- Upper part of the cover over a drive motor on a travelling bridge's end plate.
- Datum: drive axis at the plate's outer face; x along the travel, to the right as seen from outside; y outward, z up.
- Motor and gearbox: 130 mm square about the axis, reaching y = 247.
- Lower cover is welded to it at (x, z) = (−133, −97) and (195, 173). A flat end cover, welded to both, crosses the axis at y = 262 and leans 9° outward at the top.
- Two M5 threads face −x at x = −133, y = 12, z = −42 and 118.
- Bridge brackets hang down to z = 178.
- Cables rise at x = 35, y = 53. The cover must come off outward without unplugging them.
- Splinters, oil, braking at 13 m/s².
- 60 a year.

The cover carries only itself, but it rides on a fast bridge, so it should be light and not rattle. It is 1.5 mm DC01, laser-cut and folded from one strip: a side wall, then a roof that steps up at 45° from z = 150 to 173. The three bends stiffen it. The roof's outside is at 174.5, which leaves 3.5 mm under the brackets.

The outer edge is cut at 9° to meet the end cover, so the roof is about 289 mm deep and the foot of the wall about 246. The inner edge stands 0.5 mm off the plate.

The cables pass through a notch from x = 0 to 100, open towards the plate and 83 mm deep. With the housing's screws out, two of them from this part's 6 mm holes, the cover draws outward and the cables leave by the open end.

The part in CadQuery (millimetres):

```python
"""Front housing top. Drawn as the rear one and mirrored: outward is -y here, and x runs to the right as seen from outside."""

import math
import cadquery as cq

OUTBOARD_Y = 1857
PINION_X = 195
HOUSING = [(-133, -97), (-133, 150), (-60, 150), (-37, 173), (195, 173), (195, 98), (50, -97)]
HOUSING_T, HOUSING_DEPTH, HOUSING_LEAN = 1.5, 262, 9
HOUSING_LUGS, HOUSING_SCREW_OUT = [(-133, -42), (-133, 118), (195, 133)], 12
BEAM_X = 385
CHAIN_X = -155
RISER_Y = 1910

(x0, z0), (x1, z1) = HOUSING[0], HOUSING[4]
t = HOUSING_T
mitre = t * math.tan(math.radians(22.5))  # the slope runs at 45 degrees

# The section of the sheet: its inner side, then its outer side
near = HOUSING[1:4]
far = [(x0 - t, near[0][1] + t), (near[1][0] - mitre, near[1][1] + t), (near[2][0] - mitre, z1 + t)]
section = [(x0, z0 - t), *near, (x1 + t, z1), (x1 + t, z1 + t), *far[::-1], (x0 - t, z0 - t)]
start, end = 0.5, 2 * HOUSING_DEPTH
wall = cq.Workplane("XZ").workplane(offset=start).polyline(section).close().extrude(end - start)

# Bent at each corner with an inside radius of 2
bends = [(near[0], 2), (far[1], 2), (near[2], 2), (far[0], 2 + t), (near[1], 2 + t), (far[2], 2 + t)]
for (x, z), radius in bends:
    corner = cq.selectors.NearestToPointSelector((x, -(start + end) / 2, z))
    wall = wall.edges(corner).fillet(radius)

# The leaning outer edge
lean = math.tan(math.radians(HOUSING_LEAN))
envelope = (
    cq.Workplane("YZ")
    .polyline([(0, -200), (-HOUSING_DEPTH + 200 * lean, -200), (-HOUSING_DEPTH - 200 * lean, 200), (0, 200)])
    .close()
    .extrude(200, both=True)
)

screw_holes = (
    cq.Workplane("YZ", origin=(x0 - 5, 0, 0))
    .pushPoints([(-HOUSING_SCREW_OUT, z) for _, z in HOUSING_LUGS[:2]])
    .circle(6 / 2)
    .extrude(10)
)

# A notch for the cables
riser = BEAM_X + CHAIN_X - PINION_X
notch_in, notch_out = 20, -(RISER_Y - OUTBOARD_Y + 30)
notch = (
    cq.Workplane("XY", origin=(riser + 15, (notch_in + notch_out) / 2, z1))
    .box(100, notch_in - notch_out, 10)
    .edges("|Z")
    .fillet(10)
)

result = wall.intersect(envelope).cut(screw_holes).cut(notch)
```
